A toy robot's spinning weapon turns on a fixed pin between two plates; this is the left one. Its inner face lies 8.7 mm left of the robot's middle. Datum: x forward from the middle, z up from the floor.

Requirements:
- Hold one end of a 2 mm steel pin at x 30.5, z 25.7. The weapon reaches 20.5 mm from it at 3,000 rpm.
- Stand on a deck at z 17.5. The chassis's front face is at x 32, and a cowl behind leans from x 2.4 at the deck to x 0.4 at z 29.2.
- A lug on the inner side offers a 1.6 mm pilot at x 10.5, z 20.5 for one 2 x 5 mm thread-forming screw.
- Carry a belt guard, glued to its inner face and placed by two 1.25 mm pegs, 4.4 mm from the pin's axis, at 60° and 180° from forward.
- Survive head-on collisions of two 115 g robots at 0.5 m/s each.
- 150,000 a year.

One screw can clamp the plate but can't stop it turning or sliding back in a collision. So the plate, 2.3 mm of moulded ABS, finds its own support. Its lower edge and a small outward foot stand on the deck. A post at the front reaches down to z 2, 0.15 mm ahead of the chassis's face, to pass a head-on shove into the chassis. With a 2.2 mm hole for the screw it would land too late: that leaves only 0.1 mm of play, so the screw and its lug would take the blow first. The hole is therefore 2.4 mm, and the recess round the screw's 3.8 mm head 4.3 mm; their 0.2 and 0.25 mm of play let the post land first.

Round the pin, a boss adds 0.6 mm, which gives 2.3 mm of grip between the bore's lead-ins. The bore is 1.97 mm, a light press on the pin. The screw's head is sunk so that only 1 mm is clamped, and 4 mm of the screw is left for the lug: 2.4 mm of full thread and a 1.6 mm point.

Six 1.4 mm holes surround the pin; two of them take the guard's pegs. A triangular lattice, three more small holes and an ear that rises to z 50 complete the outline. All holes run straight through the thickness, so a plain two-part mould makes it.

The model, in OpenSCAD:

```openscad
// Left upright: x forward, y up from the floor, z inward from the plate's inner face.

$fn = 96;
eps = 0.01;

GRIP = 1.97;
W_HALF_L = 32;
W_TOP = 17.5;
COWL = [[-30, W_TOP], [-16.5, 25.4], [2.4, 29.2]];
COWL_BROW = 0.4;
SPINNER_AT = [30.5, 25.7];
UPRIGHT_T = 2.3;
UPRIGHT_BOSS = 0.6;
UPRIGHT_BOLT = [10.5, 20.5];
EAR = [17, 47.5];
UNDER_HEAD = 1;

function polar(r, angle, about = [0, 0]) = about + r * [cos(angle), sin(angle)];

module pad(points, z0, z1) {
    translate([0, 0, z0])
        linear_extrude(z1 - z0)
            polygon(points);
}

module block(x0, x1, y0, y1, z0, z1) {
    translate([x0, y0, z0])
        cube([x1 - x0, y1 - y0, z1 - z0]);
}

// Round bosses or holes from z0 to z1.
module post(places, d, z0, z1) {
    for (p = places)
        translate([p[0], p[1], z0])
            cylinder(d = d, h = z1 - z0);
}

// A hole for a shaft, with a lead-in at each end.
module bore(d, z0, z1, at = [0, 0]) {
    r = d / 2;
    lead_in = 0.15 * round(d);
    translate(at)
        rotate_extrude()
            polygon([
                [0, z0 - eps], [r + lead_in, z0 - eps], [r + lead_in, z0],
                [r, z0 + lead_in], [r, z1 - lead_in],
                [r + lead_in, z1], [r + lead_in, z1 + eps], [0, z1 + eps]
            ]);
}

// The right-hand plate: x forward, y up, z outward.
module upright() {
    axle = SPINNER_AT;
    back = COWL[2][0] + 0.2;
    top = COWL[2][1];
    nose = W_HALF_L + 0.15;

    difference() {
        union() {
            pad([
                [back, W_TOP], [nose, W_TOP], [nose, 2], [nose + 2.8, 2],
                [nose + 2.8, axle[1]], [axle[0], 31], [23, 32], [COWL_BROW + 0.2, top]
            ], 0, UPRIGHT_T);
            pad([
                [22.5, 31], [28, 24], polar(6.4, 35, axle),
                polar(2.5, 35, EAR), polar(2.5, 200, EAR)
            ], 0, UPRIGHT_T);
            post([axle], 13, 0, UPRIGHT_T);
            post([EAR], 5, 0, UPRIGHT_T);
            block(23, 31, W_TOP, W_TOP + 1.5, 0, UPRIGHT_T + 3);  // foot
            post([axle], 4.4, 0, UPRIGHT_T + UPRIGHT_BOSS);
        }

        pad([[24.6, 33.4], [30.2, 33.4], [19.6, 44.2]], UPRIGHT_T - 0.9, UPRIGHT_T + eps);
        for (k = [0:4]) {  // lattice
            x = 6.4 + 3.7 * k;
            z = 24.7 + 0.36 * k;
            up = k % 2 == 1 ? 1 : -1;
            pad([
                [x - 2.1, z + 1.9 - 1.6 * up],
                [x + 2.1, z + 1.9 - 1.6 * up],
                [x, z + 1.9 + 1.6 * up]
            ], -eps, UPRIGHT_T + eps);
        }
        post([for (k = [0:5]) polar(4.4, 60 * k, axle)], 1.4, -eps, UPRIGHT_T + eps);
        post([[16.5, 20.5], [20.5, 20.9], [5.6, 20.2]], 1.4, -eps, UPRIGHT_T + eps);
        bore(GRIP, 0, UPRIGHT_T + UPRIGHT_BOSS, axle);
        post([UPRIGHT_BOLT], 4.3, UNDER_HEAD, UPRIGHT_T + eps);  // more play here and below than the nose's 0.15, so that the chassis takes a shove before the screw
        post([UPRIGHT_BOLT], 2.4, -eps, UPRIGHT_T + eps);
    }
}

mirror([0, 0, 1])
    upright();
```
